In a guitar vibrato the thinnest string needs the most slack, and its cam is a separate ring on the common shaft.

- Shaft seat: 9.97 mm diameter. Along the shaft there is 5.6 mm of room between a collar and the frame's wall.
- Turning the shaft by 6.2° must pay out 1.085 mm of a 0.25 mm steel string pulled at 69 N.
- The string's ball end, 3.8 mm across, hooks on a 1.5 mm spring pin, 12 mm long. The pin stands out 4.5 mm, and the shaft has a matching hole.
- The ring must not slip on the shaft.
- The shaft's axis is 15 mm above the guitar's top.
- Sweat; a hard string rubbing in the same place for years.
- 400 a year.

The pay-out fixes the diameter: 2 x 1.085 / 0.1082 - 0.25 = 19.8 mm. That leaves 5.1 mm above the guitar's top.

A width of 4.2 mm takes the 3.8 mm ball and leaves 1.4 mm of the room along the shaft. The bore is 10 mm, a sliding fit on the seat.

One radial 1.5 mm hole does two jobs. The pin that holds the string also runs through the ring, 2.6 mm into the shaft, and keys the two together. String pull loads it with 69 N x 10 mm / 5 mm = 138 N at the joint, so no separate key or set screw is needed.

The ring is turned from 42CrMo4, hardened against the string's wear, and nickel-plated.

The model, in CadQuery:

```python
"""Top cam. The thinnest string's cam is too large to pass the bearing's seat; its string pin keys it to the shaft"""

import cadquery as cq

CAM_W = 4.2
CAM_DS = [5.5, 9, 11.9, 7.4, 11.5, 19.8]
SEAT_D = 10
PIN_D = 1.5

pin_hole = cq.Workplane("XZ").circle(PIN_D / 2).extrude(-CAM_DS[5])

result = (
    cq.Workplane("XY")
    .circle(CAM_DS[5] / 2)
    .circle(SEAT_D / 2)
    .extrude(CAM_W / 2, both=True)
    .cut(pin_hole)
)
```
